Please design the moving plate that carries a simulator cockpit on a six-legged motion platform. Take the plate's centre as datum, with y along its length.

- Above: the cockpit frame, on ten M12 bolts at x = ±270 mm and y = 0, ±285 and ±570 mm.
- Below: six joint forks, centred on a 440 mm circle at 10, 50, 130, 170, 250 and 290° from x. Each has a spigot 29.96 mm across and 3 mm high, and four M8 × 25 bolts through its 12 mm seat. The bolts stand 50 mm apart along the tangent and 56 mm apart along the radius at 30, 150 or 270°, whichever is nearest.

The payload is 300 kg, and half of it may rest on one end's two bolts. A leg pushes with up to 4.8 kN. The plate may weigh 50 kg and must fit within 1,400 × 750 mm. It works indoors. We need 40 a year.

The cockpit's outer bolts span 540 × 1,140 mm. With 50 mm of edge beyond them the plate is 640 × 1,240 mm.

Weight picks the material. In 20 mm 6061-T6 it is 43 kg. Steel would have to be 8 mm thin to stay within 50 kg, and would sag about five times as much. The worst end load is 1,470 N at 0.40 m from the nearest joints, which gives about 15 MPa; the overhang alone sags about 1 mm.

The outline is laser-cut, since 40 a year justify no tool. The fork seats and the 13 mm payload holes are then milled from the underside in one set-up, so joints and cockpit share one datum. Each seat is a 30 mm recess, 3.5 mm deep, so the 3 mm spigot centres the fork without bottoming. The M8 holes are tapped through, and the bolts get 13 mm of thread in the aluminium. Corners are rounded to 4 mm and the edges are broken by 1 mm.

The part in CadQuery (millimetres):

```python
"""Top plate."""

import math
import cadquery as cq

TOP_W, TOP_L, TOP_T = 640, 1240, 20
PLATE_R, PLATE_EDGE = 4, 1  # corners and broken edges
FOOT_PAIRS = (210, 330, 90)  # where the pairs stand
HEAD_CIRCLE, HEAD_SPREAD = 440, 20  # the upper joints
LEAD_IN = 0.5  # chamfer of bores and spigots
PAYLOAD_D, PAYLOAD_ROWS, PAYLOAD_PITCH, PAYLOAD_COUNT = 13, 540, 285, 5  # for M12
FORK_M = 8
FORK_BOLTS = (50, 56)
SPIGOT_D = 30
RECESS_H = 3.5


def polar(radius, angle, z=0):
    return cq.Vector(radius * math.cos(math.radians(angle)), radius * math.sin(math.radians(angle)), z)


def grid(dx, dy, x=0, y=0):
    return [(x + i * dx / 2, y + j * dy / 2) for i, j in ((1, 1), (-1, 1), (-1, -1), (1, -1))]


FORK_HOLES = grid(*FORK_BOLTS)
PAYLOAD_HOLES = [(s * PAYLOAD_ROWS / 2, s * (k - PAYLOAD_COUNT // 2) * PAYLOAD_PITCH) for s in (1, -1) for k in range(PAYLOAD_COUNT)]


def head(pair, side):
    """The frame of one leg's upper fork, in plan. The fork's trunnions lie along its x."""
    high = polar(HEAD_CIRCLE / 2, pair + side * (60 - HEAD_SPREAD))
    sideways = polar(1, pair + side * 60 + 90)
    return cq.Plane(origin=high, xDir=sideways, normal=(0, 0, -1))


HEADS = [head(pair, side) for pair in FOOT_PAIRS for side in (-1, 1)]


def bolts_of(fork):
    return [(p.x, p.y) for p in (fork.toWorldCoords((x, y, 0)) for x, y in FORK_HOLES)]


HEAD_SEATS = [(h.origin.x, h.origin.y) for h in HEADS]
HEAD_BOLTS = [p for h in HEADS for p in bolts_of(h)]

plate = (
    cq.Workplane("XY")
    .box(TOP_W, TOP_L, TOP_T, centered=(True, True, False))
    .edges("|Z")
    .fillet(PLATE_R)
    .faces("|Z")
    .edges()
    .chamfer(PLATE_EDGE)
)
plate = plate.pushPoints(PAYLOAD_HOLES).circle(PAYLOAD_D / 2).cutBlind(TOP_T)
plate = plate.pushPoints(HEAD_BOLTS).circle(FORK_M / 2).cutBlind(TOP_T)
plate = plate.pushPoints(HEAD_SEATS).circle(SPIGOT_D / 2).cutBlind(RECESS_H)

# the recesses are the largest circles of the underside
plate = plate.faces("<Z").edges("%CIRCLE").edges(cq.selectors.RadiusNthSelector(-1)).chamfer(LEAD_IN)

result = plate
```
